Front part of the drink station's top. It carries a sanitiser dispenser (90 mm foot, centred 50 mm behind the front), and staff lift it off by hand to reach the hoses below. It must not slide when the dispenser is used.

Datum: the station's front upper left corner; depths run backward, heights downward.
- Sides: 12 mm thick, outer faces 540 mm apart. Tops 8 mm down, starting at depth 8 mm.
- Front board: depth 0 to 12 mm, top 12 mm down.
- Inner wall: depth 88 to 100 mm, top 8.5 mm down.
- Rear lid: starts at depth 121 mm and lifts off too.
- Gutter: under the seam before the lid, depth 110 to 130 mm, top 13 mm down. It takes what is spilt into the seam.

A hand may lean on it with 100 N. Spills happen. Yearly need: 20.

A loose board has to locate itself. Grooves in its underside do that without hardware that staff could lose, and in 12 mm plywood they are one router job.

The board is 540 x 119 mm, which leaves a 2 mm seam before the lid and room for the dispenser's foot. Laps 4 mm deep at both ends drop over the side boards and stop it moving sideways. They end 4 mm behind the front edge, so the front shows its full thickness. Each lap is 12.5 mm wide, which leaves 0.5 mm beside its side board before painting. Paint on both boards, at about 0.1 mm a face, leaves 0.3 mm of that, so the board still lifts off. A lap of 12.1 mm would leave only 0.1 mm: paint would fill that, and the board would jam.

A groove 12.8 mm wide takes the inner wall's top edge and stops it moving forward or back, with 0.4 mm on each face so that it lifts off easily. It leaves 0.5 mm above the wall: the board rests on the sides and the front board and does not rock. If somebody leans on the rear edge, it sags by that half millimetre and the wall then takes the load.

The board is flush at its front and ends, and no finger fits in the seam. So the lid comes off first; the board, about 0.5 kg, is then gripped across its 119 mm.

Nothing is glued, so it is painted all over against spills.

The part in CadQuery (millimetres):

```python
"""Top strip. Lifts off, for the nozzles' hoses.

Drawn upside down: the origin is its rear upper left corner, y runs forward and z downward."""

import cadquery as cq

STATION = (540, 360, 540)
BAY_DEPTH = 88
LID_SEAM = 120
PLY = 12
LAP = 4
WOOD_PLAY = 0.2
LIFT_PLAY = 0.4  # more beside each side board, where paint would fill half of WOOD_PLAY
ROUTER_R = 4


def housing(x0, x1, y0, y1, depth):
    """A routed groove for a board between these edges; its round ends lie beyond the board's."""
    long = x1 - x0 > y1 - y0
    more = (ROUTER_R, WOOD_PLAY / 2)[:: 1 if long else -1]
    return (
        cq.Workplane("XY", origin=((x0 + x1) / 2, (y0 + y1) / 2, PLY))
        .rect(x1 - x0 + 2 * more[0], y1 - y0 + 2 * more[1])
        .extrude(-depth)
        .edges("|Z")
        .fillet(ROUTER_R)
    )


W = STATION[0]
WALL_Y = BAY_DEPTH + PLY
STRIP_DEPTH = LID_SEAM - 1
LAP_END = STRIP_DEPTH - PLY + LAP
STRIP_LAPS = {
    "lap at the first end": (-2, PLY + LIFT_PLAY, 0, LAP_END),
    "lap at the other end": (W - PLY - LIFT_PLAY, W + 2, 0, LAP_END),
    "housing for the bay wall": (PLY, W - PLY, STRIP_DEPTH - WALL_Y - 0.3, STRIP_DEPTH - BAY_DEPTH + 0.3),
}

result = cq.Workplane("XY").box(W, STRIP_DEPTH, PLY, centered=False)
for groove in STRIP_LAPS.values():
    result = result.cut(housing(*groove, LAP))
```
